Tools are bolted to a welding robot through this part. Heights are from the last reducer's seat.

- Robot side: the reducer's output, 45 mm across, face at 19 mm, with eight M3 threads, 6 deep, on a 34 circle, the first at 22.5°. The reducer's standing case ends at 15 mm.
- Tool side, at 34 mm: ISO 9409-1-40-4-M6, that is four M6 on a 40 circle, the first at 45°, a 25 mm recess and a 6 mm pin hole at 0°.
- A rubber lip seal for a 50 mm shaft runs on it between 22 and 26 mm.
- Load: 6 kg with its centre 80 mm out and 50 mm off the axis; peak torque 23 N m.
- Spatter, dust, frequent tool changes.
- 200 a year.

The seal settles the outside: a plain 50 mm cylinder, turned to h8. Paint or plating would wear under the lip, so I use stainless steel 303, which stays bright bare and turns well.

The flange goes in through the seal with its robot end first. A sharp 50 mm edge there, at 17 mm, can cut the lip, so that edge has a chamfer 1 mm deep and 2 mm long, with its corners rounded to 0.5 mm. It ends at 19.1 mm, 2.9 mm short of the seal.

A 2 mm deep register fits over the output's rim and centres the flange. It ends at 17 mm, clear of the standing case. Eight M3 screws carry the torque by friction. At 3.5 kN each, which needs grade 12.9, they hold 8 × 3,500 × 0.1 × 17 mm = 48 N m.

Their heads are sunk 4 mm into the tool face. They lie halfway between the M6 threads and the pin's direction, with 1.8 mm of steel left to either and 1.5 mm to the recess. The body is 15 mm thick, so the M6 threads are 9 mm deep and stay blind. The recess is 6 mm deep, and a 16 mm bore behind it saves weight.

The part in CadQuery (millimetres):

```python
"""Tool flange."""

import cadquery as cq

FLANGE_L = 95
PITCH = 1  # M6
CLEAR = 3.4
HEAD = 5.5  # ISO 4762

# strain wave reducer, shaft unit 14
J6_HEIGHT = 19  # of the output face
J6_OUTPUT = 45
J6_THREADS = (34, 8, 22.5)  # circle, count, first angle

J6_SEAT_Z = -61
FLANGE_D = 50
FLANGE_END = FLANGE_L + J6_SEAT_Z
TOOL_RECESS = (25, 6)  # ISO 9409-1-40-4-M6

# corners (diameter, z)
TOOL_FLANGE = [
    (J6_OUTPUT + 1, J6_HEIGHT - 2),
    (FLANGE_D - 2, J6_HEIGHT - 2),
    (FLANGE_D, J6_HEIGHT),
    (FLANGE_D, FLANGE_END - 1),
    (FLANGE_D - 1.2, FLANGE_END),
    (TOOL_RECESS[0] + 1, FLANGE_END),
    (TOOL_RECESS[0], FLANGE_END - 0.5),
    (TOOL_RECESS[0], FLANGE_END - TOOL_RECESS[1]),
    (16, FLANGE_END - TOOL_RECESS[1]),
    (16, J6_HEIGHT),
    (J6_OUTPUT, J6_HEIGHT),
    (J6_OUTPUT, J6_HEIGHT - 1.5),
]

flange = (
    cq.Workplane("XZ")
    .polyline([(d / 2, z) for d, z in TOOL_FLANGE])
    .close()
    .revolve(360, (0, 0, 0), (0, 1, 0))
)

# the rounded chamfer at the robot end spares the seal's lip
flange = (
    flange.edges("%CIRCLE")
    .filter(lambda e: e.radius() > J6_OUTPUT / 2 + 1 and e.Center().z < J6_HEIGHT + 1)
    .fillet(0.5)
)

# counterbored screw holes, tool threads with their tap drill, and the pin hole
flange = (
    flange.faces(">Z")
    .workplane(origin=(0, 0, FLANGE_END))
    .polarArray(J6_THREADS[0] / 2, J6_THREADS[2], 360, J6_THREADS[1])
    .cboreHole(CLEAR, HEAD + 0.5, 4)
    .polarArray(20, 45, 360, 4)
    .hole(6, 9)
    .polarArray(20, 45, 360, 4)
    .hole(6 - PITCH, 9 + 3 * PITCH)
    .pushPoints([(20, 0)])
    .hole(6, 7)
)

result = flange
```
